The side plates of a tracked mower have large windows, and above one of them only a thin strip of 4 mm plate is left. Design the member that stiffens this strip.

- It lies against the plate's inner face, flush with the top edge.
- At the front it meets the rear face of a cross bar, 20 mm high and also flush with the top.
- At the rear it meets the wall of an electrics box. The wall leans 10° from upright, its top foremost, and stands 537 mm behind the cross bar at the top edge. That is measured to its flat face, carried straight up: the wall itself bends back into the box's roof there, with an outside radius of 4 mm.
- It joins permanently to plate, bar and wall.
- Crews lean on it: 1,000 N anywhere along it, down or sideways.
- It lives outdoors.
- 1,000 a year.

A load that may come from above or from the side suits a square section. I take 20 × 20 × 2 mm tube in S235, which matches the cross bar's height and welds to all three neighbours.

Counted alone, on simple supports, 1,000 N at the middle of 539 mm gives 135 N m. The section modulus is 725 mm³ with its rounded corners, so the stress is 186 MPa, under the 235 MPa yield. The plate and the welded ends bring it lower.

The front end is sawn square. The rear end is mitred at 10°, so it lies flat on the leaning wall up to the bend. Over the bend a groove stays open, from 1 mm wide at the underside of the tube's top wall to 4.8 mm at its upper face, and the weld must fill it. The length is 538.7 mm on the tube's centre line. Two saw cuts make the part, with no holes, and the same piece serves both sides.

The model, in CadQuery:

```python
"""Top rail, about the middle of its mitred rear end; x points forward and z up."""

import math
import cadquery as cq

REAR_X = -566
LEAN = 10  # the rear box leans forward
SLANT = math.tan(math.radians(LEAN))
ARCH_X = 135
RAIL, TUBE_WALL, TUBE_R = 20, 2, 3
HOOD_BAR = 30
BOX_D = 132
BULKHEAD_X = REAR_X + BOX_D / math.cos(math.radians(LEAN))


def square_tube(w, h, length):
    """A tube along x from 0, w wide in y and h high in z."""
    tube = cq.Workplane("YZ").rect(w, h).extrude(length).edges("|X").fillet(TUBE_R)
    bore = (
        cq.Workplane("YZ")
        .rect(w - 2 * TUBE_WALL, h - 2 * TUBE_WALL)
        .extrude(length)
        .edges("|X")
        .fillet(TUBE_R - TUBE_WALL)
    )
    return tube.cut(bore)


RAIL_X = BULKHEAD_X - RAIL / 2 * SLANT
RAIL_L = ARCH_X - HOOD_BAR - RAIL_X

mitre = (
    cq.Workplane("XZ")
    .polyline([
        (-2 * RAIL, -RAIL),
        (-RAIL * SLANT, -RAIL),
        (RAIL * SLANT, RAIL),
        (-2 * RAIL, RAIL),
    ])
    .close()
    .extrude(RAIL, both=True)
)

rail = square_tube(RAIL, RAIL, RAIL_L + RAIL).translate((-RAIL, 0, 0))
rail = rail.cut(mitre)  # mitred to the bulkhead

result = rail
```
